The side skirt of a mower deck ends 10 mm above the blades' cutting plane. A replaceable piece must close the side down past the blades and take the scrapes of kerbs and trees.

Datum: the skirt's rear end, at its lower edge.
- The skirt is 3 mm sheet, bent with 3 mm inside radius. Its middle line runs through (forward, outward): 0,0; 73,0; 164,84; 486,84; 540,60; 584,12; 664,12 mm.
- M6 threads in the skirt, square to it, 13 mm above the datum, at 21, 210, 389 and 561.8 mm forward on its middle line.
- From 628 mm forward to its front end the skirt has a tongue of its own for the wheel's axle, which reaches 16 mm below the datum.
- The deck's front skirt starts at the side skirt's inner face, 527 mm forward, and runs across ahead of all blades. It reaches 14 mm below the datum.
- ISO 5395: reach at least 3 mm below the cutting plane.
- Stay within 30 mm below the datum, for ground clearance at the lowest cut.
- Keep clear of a wheel's nut from 630 mm forward.
- It must come off with hand tools.
- 200 a year.

The piece has to follow a skirt with five bends, wear, and be changed. I make it one strip of 3 mm S235, laser-cut, bent and powder coated, held on the skirt's outside by four M6 screws through 7 mm holes.

It reaches from 24 mm below the skirt's edge to 28 mm above it. The lower edge is then 14 mm below the cutting plane, where the standard asks for 3 mm, so there is steel to wear away. The upper part overlaps the skirt and takes in the screw row.

The strip must lie flat against the skirt. At the three bends that bulge outward its inside radius is 6 mm, which is the skirt's own 3 mm plus its thickness. At the two hollow bends it is 3 mm.

It ends 624 mm forward, short of the wheel's nut. The blades don't need it there: from 527 mm forward the front skirt shuts them off, and reaches 14 - 10 = 4 mm below the cutting plane. The side skirt's own tongue, 4 mm beyond the strip, is there for the wheel. Five low tabs rise 6 mm above its top edge.

The model, in CadQuery:

```python
"""Edge strip right. X forward, Y left, Z up, so outward is -Y; the brief's datum, on the skirt's middle line, is at (222, -460, 100)."""

import cadquery as cq

DECK_T = 3
STRIP_LOW = 76
STRIP_TOP = 128
DECK_SIDE = [(222, -460), (295, -460), (386, -544), (708, -544), (762, -520), (806, -472), (886, -472)]


def beside(points, by):
    """The line that runs `by` to the left of points."""
    corners = [cq.Vector(x, y, 0) for x, y in points]
    normals = [cq.Vector(a.y - b.y, b.x - a.x, 0).normalized() for a, b in zip(corners, corners[1:])]
    return [(c + (u + v) * (by / (1 + u.dot(v)))).toTuple()[:2] for c, u, v in zip(corners, normals[:1] + normals, normals + normals[-1:])]


STRIP_LINE = beside(DECK_SIDE, -DECK_T)
STRIP_BOLT_X, STRIP_BOLT_Z = (243, 432, 611, 786), 113


def on_line(line, x, z, t):
    """The plane on the outer face of a right-hand upright sheet whose middle follows line."""
    a, b = next((cq.Vector(*a, 0), cq.Vector(*b, 0)) for a, b in zip(line, line[1:]) if a[0] <= x <= b[0])
    along = (b - a).normalized()
    out = cq.Vector(along.y, -along.x, 0)
    origin = a + (b - a) * ((x - a.x) / (b.x - a.x)) + out * (t / 2) + cq.Vector(0, 0, z)
    return cq.Plane(origin=origin, xDir=along, normal=out)


def make_edge_strip_right():
    line = [*STRIP_LINE[:-1], (846, STRIP_LINE[-1][1])]
    inner, outer = beside(line, DECK_T / 2), beside(line, -DECK_T / 2)
    strip = (
        cq.Workplane("XY", origin=(0, 0, STRIP_LOW))
        .polyline(inner + outer[::-1])
        .close()
        .extrude(STRIP_TOP - STRIP_LOW)
    )

    # bend radii on the two faces of the sheet
    inner_radii = [2 * DECK_T] * 5
    outer_radii = [DECK_T, 3 * DECK_T, 3 * DECK_T, 3 * DECK_T, DECK_T]
    for (x, y), r in zip(inner[1:-1] + outer[1:-1], inner_radii + outer_radii):
        corner = cq.selectors.NearestToPointSelector((x, y, (STRIP_LOW + STRIP_TOP) / 2))
        strip = strip.edges(corner).fillet(r)

    # tabs on the top edge
    for x in (392, 488, 602):
        tab = (
            cq.Workplane("XY", origin=(x + 23, STRIP_LINE[2][1], STRIP_TOP + 0.5))
            .box(46, DECK_T, 11)
            .edges("|Y and >Z")
            .fillet(2)
        )
        strip = strip.union(tab)
    tab_outline = cq.Sketch().rect(40, 12).vertices().fillet(2)
    for x in (325, 736):
        tab = cq.Workplane(on_line(STRIP_LINE, x, STRIP_TOP, DECK_T)).placeSketch(tab_outline).extrude(-DECK_T)
        strip = strip.union(tab)

    # bolt holes
    for x in STRIP_BOLT_X:
        strip = strip.cut(cq.Workplane(on_line(STRIP_LINE, x, STRIP_BOLT_Z, DECK_T)).circle(7 / 2).extrude(-5))
    return strip


result = make_edge_strip_right()
```
